The hub joins three flat brass blades to a model warship's port propeller shafts. Datum: its forward face, on the axis.
- Shaft: 3.1 mm, with a flat for an M3 set screw 3 mm aft of the datum. It ends 14.8 mm aft.
- Blades: 1.5 mm thick and 7.2 mm wide at the root, 120 degrees apart. Their middles lie 9 mm aft and their roots 2.8 mm from the axis. They stand at 27 degrees to the plane of rotation.
- Seen from astern, the screw turns anticlockwise to go ahead.
- The forward face runs against a bronze bearing flange 7 mm across and takes the thrust, up to 4.5 N.
- Fresh water. Each ship has two; four a year.

Free-cutting brass suits every demand here: it turns cleanly, takes soft solder and runs against bronze. I turn the hub 9.5 mm across and 16 mm long, so it covers the shaft's end, and taper the last 3 mm to let the water close behind it.

Three slots, 1.6 mm wide, hold the blades at 27 degrees, cut left-handed. With 0.05 mm a side for solder, they set the pitch without a jig. Their floors lie 2.8 mm from the axis, which leaves 1.2 mm of brass over the bore. At that depth a slot is about 8.6 mm long, enough for the whole 7.2 mm root.

The bore is 3.175 mm, a sliding fit on the shaft. The M3 cross hole lies near the forward face, clear of the slots, so the screw can be changed without heating a blade.

CAD program (OpenSCAD, mm):

```openscad
// Left-hand hub.

$fn = 96;

PORT = 1;
SHAFT_BORE = 3.175;
HUB_D = 9.5;
HUB_L = 16;
HUB_SCREW_S = 3;
BLADE_S = 9;
BLADE_ROOT = 2.8;
BLADE_T = 1.5;
BLADE_ANGLE = 27;
BLADES = [90, 210, 330];
TRAIN_HUB = 31;

// Adds an M3 hole from the bore outward along Y at each height.
module with_set_screws(heights) {
    difference() {
        children();
        for (z = heights)
            translate([0, 0, z])
                rotate([-90, 0, 0])
                    cylinder(r = 1.5, h = TRAIN_HUB);
    }
}

// The screws turn outward: left-handed to port.
module blade_places(side) {
    for (turn = BLADES)
        translate([0, 0, BLADE_S])
            rotate([0, 0, turn + 180])
                rotate([-side * BLADE_ANGLE, 0, 0])
                    children();
}

side = PORT;

module hub() {
    difference() {
        rotate_extrude()
            polygon([
                [SHAFT_BORE / 2, 0],
                [HUB_D / 2, 0],
                [HUB_D / 2, HUB_L - 3],
                [HUB_D / 2 - 2, HUB_L],
                [SHAFT_BORE / 2, HUB_L]
            ]);
        blade_places(side)
            translate([BLADE_ROOT, -HUB_D, -(BLADE_T + 0.1) / 2])
                cube([HUB_D, 2 * HUB_D, BLADE_T + 0.1]);
    }
}

with_set_screws([HUB_SCREW_S]) hub();
```
